A handling gantry stands in a welded cage, and this is the cage's rear right upright. 20 are needed a year.

- Datum: the post's lower end, 20 mm above the floor. The cage's top is 2205 mm higher.
- Horizontal rails, 45 mm square, meet its front and left faces with their centres at 22.5, 667.5 and 2182.5 mm.
- Guard panels lie against its right and back faces and are held with M6 screws close to the rails. The site has no access to the inside of the post. At the top, the back panel is screwed to the rail itself, 32.5 mm from the post.
- When the gantry's slide hits its stop, the post takes about 220 N sideways at the top. Between the middle and top rails it is free over 1470 mm.
- Dry factory hall. The upper end stays visible, and a plastic plug closes it.

The rails are 45 mm square, so the post is the same tube and all faces come out flush for the panels. It is S235 with a 4 mm wall, sawn to 2205 mm, drilled and tapped in a jig, and painted with the frame.

Held at both rails, it bends with 220 N × 1.47 m / 2 = 162 N m. On a section modulus of 7.0 cm³, at the screw hole above the middle rail, that is about 23 MPa, so stiffness and weldability count for more than strength.

The panel screws go straight into M6 threads in the wall, as no nut can be reached. The right face has five, at 60, 345, 630, 715 and 2185 mm. The back has the first four, as the top rail takes its panel's upper screw. The holes at 60 and 630 mm lie 12 mm clear of the rails, which keeps them away from the welds.

The part in FreeCAD (millimetres):

```python
"""Right rear post."""

import FreeCAD as App
import Part
from FreeCAD import Vector

TUBE = 45
TUBE_WALL = 4
TUBE_R = 6
CAGE_TOP = 2225
FOOT_T = 20
LENGTH = CAGE_TOP - FOOT_T
GUARD_SCREW = 6  # tapped holes for the site's guard panels
REAR_POST_HOLES = (60, 345, 630, 715, 2185)


def rounded_bar(size, length, radius):
    """Square bar with rounded corners, standing on the origin."""
    bar = Part.makeBox(size, size, length, Vector(-size / 2, -size / 2, 0))
    uprights = [e for e in bar.Edges if e.BoundBox.ZLength > length / 2]
    return bar.makeFillet(radius, uprights)


def tube(length, size=TUBE, wall=TUBE_WALL, radius=TUBE_R):
    """Hollow section from the origin upwards."""
    outside = rounded_bar(size, length, radius)
    inside = rounded_bar(size - 2 * wall, length, radius - wall)
    return outside.cut(inside)


post = tube(LENGTH)

# Each drill starts 1 mm outside the face and ends 1 mm inside the hollow
holes = [
    Part.makeCylinder(GUARD_SCREW / 2, TUBE_WALL + 2, Vector(TUBE / 2 + 1, 0, z), Vector(-1, 0, 0))
    for z in REAR_POST_HOLES
]
holes += [
    Part.makeCylinder(GUARD_SCREW / 2, TUBE_WALL + 2, Vector(0, TUBE / 2 + 1, z), Vector(0, -1, 0))
    for z in REAR_POST_HOLES[:-1]
]
for hole in holes:
    post = post.cut(hole)

result = post
Part.show(result)
```
